A drone's autopilot, 54 x 39 x 16 mm and 38 g, sits on a 50 x 36 mm foam pad centred 106.3 mm behind the nose, and needs a shelf above the camera. The shelf stands on four 6 mm spacers for M3 screws, 21.5 mm each side of the mid-plane at 60.5 mm and 16 mm each side at 129 mm, with their tops 18 mm above the body's seam. The camera's top is at 16.5 mm, and a 40 mm satellite receiver, centred at 45 mm with its top at 13 mm, must keep its view of the sky; the shell leaves 27 mm on each side of the mid-plane at the front. Yearly need: 100.

The load is tiny, but the gap over the camera is only 1.5 mm, so the shelf must be flat and must not sag. A routed plate of 2 mm phenolic laminate does that, and it doesn't screen the receiver as metal would.

The plate is 52 x 77 mm, which the shell just allows at the front. The autopilot overhangs it by 1 mm on each side, while its pad lies fully on it.

A notch 32 mm wide and 28 mm deep makes the front a fork. Its two tines reach the front spacers past the receiver and leave nearly all of it open to the sky. The four holes are 3.4 mm for M3. Three slots of 6 x 30 mm lie under the pad.

The part in CadQuery (millimetres):

```python
"""Avionics deck. Forked at the front, to leave the satellite receiver its sky.

The origin is the middle of its underside, 94.5 mm behind the nose and 18 mm above the seam: x toward the left, y aft, z up.
"""

import cadquery as cq

LEFT, RIGHT = 1, -1
M3_CLEAR = 3.4
PLATE = 2
DECK = (52, 77)
DECK_Y = 94.5
DECK_NOTCH = (32, 28)
DECK_FRONT_SCREWS = [(x, 60.5) for x in (21.5, -21.5)]
DECK_SLOTS, DECK_SLOT = (-12, 0, 12), (30, 6)
AUTOPILOT_Y = 106.3
SOCKET_LUG = (16, 129)


def rounded(wide, high, radius):
    """A block as thick as the plate, with rounded corners."""
    return (
        cq.Workplane("XY")
        .box(wide, high, PLATE, centered=(True, True, False))
        .edges("|Z")
        .fillet(radius)
    )


DECK_SCREWS = DECK_FRONT_SCREWS + [(hand * SOCKET_LUG[0], SOCKET_LUG[1]) for hand in (LEFT, RIGHT)]

result = (
    rounded(*DECK, 4)
    .faces(">Z")
    .workplane(origin=(0, 0, PLATE))
    .pushPoints([(x, y - DECK_Y) for x, y in DECK_SCREWS])
    .hole(M3_CLEAR)
)

slot = rounded(DECK_SLOT[1], DECK_SLOT[0], DECK_SLOT[1] / 2 - 0.1)
for x in DECK_SLOTS:
    result = result.cut(slot.translate((x, AUTOPILOT_Y - DECK_Y, 0)))

notch = rounded(DECK_NOTCH[0], 2 * DECK_NOTCH[1], 6)
result = result.cut(notch.translate((0, -DECK[1] / 2, 0)))
```
